Up to six signal wires leave the side of each segment in a snake robot and flex as its joints swing 35° each way, and something must keep that movement away from their plugs. Taking the midpoint between two M3 threads, 18 mm apart vertically on a flat metal side, as origin, the wires cross this side plane 28 mm further forward, in two vertical rows of three centred 10.5 mm above and below; each is 3.6 mm thick with a soft sheath. The metal side ends 13 mm ahead of the origin, wires must go in and out without cutting their plugs off, it works indoors, and 20 are made a year.

The grip has to open sideways, because the plugs are already on the wires. A flat comb does this with no moving piece: laser-cut acetal, 5 mm thick, smooth against the sheath and insulating.

Each of the two slots is 3 mm wide, so a 3.6 mm wire is squeezed by 0.6 mm and can't creep toward its plug. The slot is 11.6 mm long for a stack of three wires, 10.8 mm. One opens upward and the other downward through a 2.4 mm throat. A wire is pressed through it and won't fall out by itself.

The plate is 39 x 36 mm and reaches 34 mm ahead of the screws, which leaves a 4.5 mm prong in front of the slots. Two screws 18 mm apart hold it against turning when the wires pull on the overhanging end.

The model, in CadQuery:

```python
"""Cable comb."""

import cadquery as cq

FRONT_X = 60
CORNER_R = 2
BOARD_T = 1.6
SPACER_L = 3
SERVO_BOARD_W = 36
SERVO_BOARD_Z = 93
BOARD_FACE = FRONT_X + SPACER_L + BOARD_T
PLUG_H = 8
LOOP_D = 3.6
LOOP_X = BOARD_FACE + PLUG_H + 2.4  # they lie over their plugs, whose cores fan out in the 18 mm up to the comb
COMB_T, COMB_REAR, COMB_FRONT, COMB_ROW, COMB_SLOT, COMB_THROAT, COMB_HOLE = 5, 42, 81, 10.5, 3, 2.4, 3.6  # grips the loops
COMB_SCREWS = [(47, SERVO_BOARD_Z + 9), (47, SERVO_BOARD_Z - 9)]


def comb_outline():
    """As (x, z) in the segment, x forward and z up; the midpoint between the two screws is at (47, 93). Each slot takes three loops, pressed in through a throat from above or below."""
    return (
        cq.Sketch()
        .push([((COMB_REAR + COMB_FRONT) / 2, SERVO_BOARD_Z)])
        .rect(COMB_FRONT - COMB_REAR, SERVO_BOARD_W)
        .reset()
        .vertices()
        .fillet(CORNER_R)
        .reset()
        .push([(LOOP_X, SERVO_BOARD_Z + row) for row in (COMB_ROW, -COMB_ROW)])
        .slot(2.4 * LOOP_D, COMB_SLOT, angle=90, mode="s")
        .reset()
        .push([(LOOP_X, SERVO_BOARD_Z + 1.5 * row) for row in (COMB_ROW, -COMB_ROW)])
        .rect(COMB_THROAT, COMB_ROW, mode="s")
        .reset()
        .push(COMB_SCREWS)
        .circle(COMB_HOLE / 2, mode="s")
        .reset()
    )


comb = cq.Workplane("XY").placeSketch(comb_outline()).extrude(COMB_T)

result = comb
```
